- One of six blades of an axial fan: 24,000 a year.
- Duty: 5 m³/s through a ring of 612 bore, at 1,400 rpm, driven by 1.1 kW. Leave at least 5 mm at the tip.
- Radii are from the shaft axis; the other sizes are from the blade's own axis.
- The hub's two halves clamp a round root in a 22 mm bore from radius 45 to 69, with a 28 mm groove from radius 40 to 45.
- On the leading side, the groove has a V-shaped pocket, its point 18.5 from the blade axis and its flanks 48° either side of the middle. It holds the blade at 45°.
- A nose cap of 75 radius turns in front of the hub.
- Damp outdoor air with some dust.

Air passes the ring at 17 m/s, while the blade moves at 22 m/s halfway out and 44 m/s at the tip. The flow angle falls from 38° to 21°, so the blade twists by 15°: it stands at 45° at the root and 30° at the tip. I estimate only 4.6 m³/s, and that with nothing resisting the flow; this is to be tested.

The chord is widest, 112 mm, at half radius and 70 mm near the tip. Thickness falls from 4.4 to 3 mm. The tip is cut to a 300 mm radius in its set position, which leaves an even 6 mm gap.

PA6 with 30% glass is light and stiff, and moulds to repeatable weight for balance. The pull is 0.105 kg x 0.167 m x (147 rad/s)² = 380 N. A collar takes it, and beside the collar the root sees 1.9 MPa. The collar's pointed key fixes the pitch.

The root is cored by a slide, since a solid 22 mm lump would sink and trap voids.

The part in CadQuery (millimetres):

```python
"""Blade."""

from math import cos, radians, sin, tan
import cadquery as cq

IMPELLER_D = 600
BLADE_PITCH = 45
HUB_R = 70
ROOT_D, ROOT_COLLAR_D, ROOT_X, NECK_X = 22, 28, 40, 78
ROOT_KEY_TIP = 18.5
ROOT_KEY_ANGLE = BLADE_PITCH + 3
BLADE_SECTIONS = [(NECK_X, 28, 0, 0, 4.4), (110, 48, -1, 3, 4.4), (150, 56, -4, 6, 4.2),
                  (195, 52, -8, 6, 3.8), (250, 44, -12, 5, 3.4), (304, 35, -15, 3, 3)]
BLADE_EDGE = 2


def slope(degrees):
    return tan(radians(degrees))


def turned(points):
    return cq.Workplane("XY").polyline(points).close().revolve(360, (0, 0, 0), (1, 0, 0))


def root_shape(grow):
    """A blade's round root, grown by a wall. Its collar rises to a key toward the leading edge, which sets and locks the pitch."""
    r, collar, tip = ROOT_D / 2 + grow, ROOT_COLLAR_D / 2 + grow, ROOT_KEY_TIP + grow / sin(radians(ROOT_KEY_ANGLE))
    end, foot = HUB_R - 1 if grow else NECK_X, collar * sin(radians(ROOT_KEY_ANGLE))
    flank = (tip - foot) * slope(ROOT_KEY_ANGLE)
    key = cq.Workplane("YZ").polyline([(-tip, 0), (-foot, -flank), (-foot, flank)]).close().extrude(NECK_X + 1)
    outline = cq.Workplane("YZ").circle(collar).extrude(NECK_X + 1).union(key)
    return turned([(ROOT_X - 1 - grow, 0), (ROOT_X + 0.4 - grow, tip + 1), (ROOT_X + 4.2 + grow, tip + 1),
                   (ROOT_X + 5.5 + grow, r), (end - bool(grow), r), (end, 0)]).intersect(outline)


def blade_point(section, across):
    """A point on the blade's cambered middle surface; across runs from -1 to 1."""
    _, half_chord, twist, camber, _ = section
    return across * half_chord, across * half_chord * slope(twist) + camber * across**2


def blade_core():
    """The hollow of the root"""
    return turned([(ROOT_X - 20, 0), (ROOT_X - 20, 8.2), (NECK_X - 2, 7), (NECK_X + 21, 1.2), (NECK_X + 21, 0)])


outlines = []
for section in BLADE_SECTIONS:
    edge, middle = BLADE_EDGE / 2, section[4] / 2
    (lead_y, lead_z), (centre_y, centre_z), (trail_y, trail_z) = (blade_point(section, across) for across in (-1, 0, 1))
    outline = (
        cq.Workplane("YZ", origin=(section[0], 0, 0))
        .moveTo(lead_y, lead_z + edge)
        .threePointArc((centre_y, centre_z + middle), (trail_y, trail_z + edge))
        .lineTo(trail_y, trail_z - edge)
        .threePointArc((centre_y, centre_z - middle), (lead_y, lead_z - edge))
        .close()
    )
    outlines.append(outline.val())
blade = cq.Workplane(obj=cq.Solid.makeLoft(outlines))

pitch = radians(BLADE_PITCH)
sweep_plane = cq.Plane(origin=(0, 0, 0), xDir=(-1, 0, 0), normal=(0, sin(pitch), cos(pitch)))
swept = cq.Workplane(sweep_plane).circle(IMPELLER_D / 2).extrude(IMPELLER_D / 2, both=True)

neck = turned([(NECK_X, 0), (NECK_X, ROOT_D / 2), (NECK_X + 23, 4), (NECK_X + 25, 1), (NECK_X + 25, 0)])

result = blade.intersect(swept).union(root_shape(0)).union(neck).cut(blade_core())
```
